Each battery bay in the underside of a desk ornament needs a door that a user opens with a fingernail. Datum: the bay's centre, on the outer face of the 2 mm bottom plate; heights go up into the product.

- Opening 56.9 x 29.8 mm, with stops 1.5 mm up at both ends.
- At the left end, two windows 5.4 wide and 3.75 high pierce the 1.5 mm bay wall, centred 7.3 mm either side of the middle. Behind them lies the plate's inner face.
- At the right end the plate has a notch 10.4 wide, out to 37.7 mm from the centre, with a half-round nail recess of 3 mm radius in its edge.
- Beyond the right bay wall, whose outside is at 30 mm, there is free room out to 40 mm and up to 20 mm.
- Two AA cells, 46 g together, lie 2 mm up. Contact springs press them lengthwise, not on the door.
- 100,000 a year, two to a product; no loose parts.

With only 46 g to hold, the door can be one ABS moulding with its own spring. The panel is 1.5 mm thick and has 0.2 mm of play a side.

Two tabs, 5 wide and 1.3 thick, go through the windows first and lap the plate's inner face by 2.0 mm. The door then swings shut against the stops.

At the other end stands an upside-down U, 13 mm high, 10 wide and 1.5 thick. Its inner leg grows from the panel, and its outer leg carries a barb that laps the plate by 1.0 mm. A nail in the recess presses that leg inward. Both legs bend, so the strain stays near 0.75 × 1.5 × 1.0 / 10² = 1.1%, which ABS stands many times. A single short tongue would strain about twice as much.

The force to open it is estimated at 4 to 7 N, still to be tested.

The part in CadQuery (millimetres):

```python
"""Battery door. Two tabs at one end; at the other a U-shaped spring whose barb snaps over the bottom plate."""

import cadquery as cq
from math import radians, tan

draft_angle = 0.6
slope = tan(radians(draft_angle))
play = 0.2
wall = 2
cell_l = 50.3
cell_pitch = 14.6
strip_t = 0.4
pip_h = 0.8
corner_r = 0.5
spring_l = 4.7
bay_w = 29.8
bay_h = 16.5
bay_wall = 1.5
door_t, tab_w, tab_l, tab_t = 1.5, 5, 2, 1.3
contact_x = (cell_l + pip_h + spring_l) / 2 + strip_t  # the contact plates' backs
slot_flare = (bay_h - door_t) * slope
bay_l = 2 * (contact_x + slot_flare)
latch_w, latch_t, latch_h, latch_foot, latch_top = 10, 1.5, 13, 7, 5
barb = 1
barb_h = 3
latch_x = bay_l / 2 + bay_wall + 0.5 + latch_foot / 2
catch_x, catch_z = latch_x + latch_foot / 2 + play, wall + 0.25
lanes = [(0, cell_pitch / 2), (0, -cell_pitch / 2)]


def spring_body(inset):
    foot, top = latch_foot / 2 - inset, latch_top / 2 - inset
    return (
        cq.Workplane("XZ", origin=(latch_x, 0, 0))
        .polyline([(-foot, 0), (foot, 0), (foot, catch_z), (top, latch_h - inset), (-top, latch_h - inset), (-foot, catch_z)])
        .close()
        .extrude(latch_w / 2, both=True)
        .faces(">Z")
        .edges("|Y")
        .fillet(top - 0.1)
    )


spring = spring_body(0).cut(spring_body(latch_t))
hook = (
    cq.Workplane("XZ", origin=(catch_x, 0, catch_z))
    .polyline([(-1, 0), (barb, 0), (barb, 0.5), (-1, 0.5 + barb_h)])
    .close()
    .extrude(latch_w / 2, both=True)
)
latch_top_w = latch_w - 2 * (latch_h + 1) * tan(radians(1))
latch_sides = (
    cq.Workplane("YZ")
    .polyline([(-latch_w / 2, 0), (latch_w / 2, 0), (latch_top_w / 2, latch_h + 1), (-latch_top_w / 2, latch_h + 1)])
    .close()
    .extrude(bay_l)
)
latch = spring.union(hook).intersect(latch_sides)

plate = (
    cq.Workplane("XY")
    .box(bay_l - 2 * play, bay_w - 2 * play, door_t, centered=(True, True, False))
    .edges("|Z")
    .fillet(corner_r)
)
tongue = cq.Workplane("XY").box(
    latch_x - latch_foot / 2 + latch_t / 2, latch_w, door_t, centered=(False, True, False)
)

reach, top = bay_wall + 2 * play + tab_l, catch_z + tab_t
tab_x = play - bay_l / 2
posts = (
    cq.Workplane("XY", origin=(tab_x, 0, door_t))
    .pushPoints(lanes)
    .box(door_t, tab_w, top - door_t, centered=(False, True, False))
)
tabs = (
    cq.Workplane("XY", origin=(tab_x - reach, 0, catch_z))
    .pushPoints(lanes)
    .box(reach, tab_w, tab_t, centered=(False, True, False))
)

result = plate.union(tongue).union(latch).union(posts).union(tabs)
```
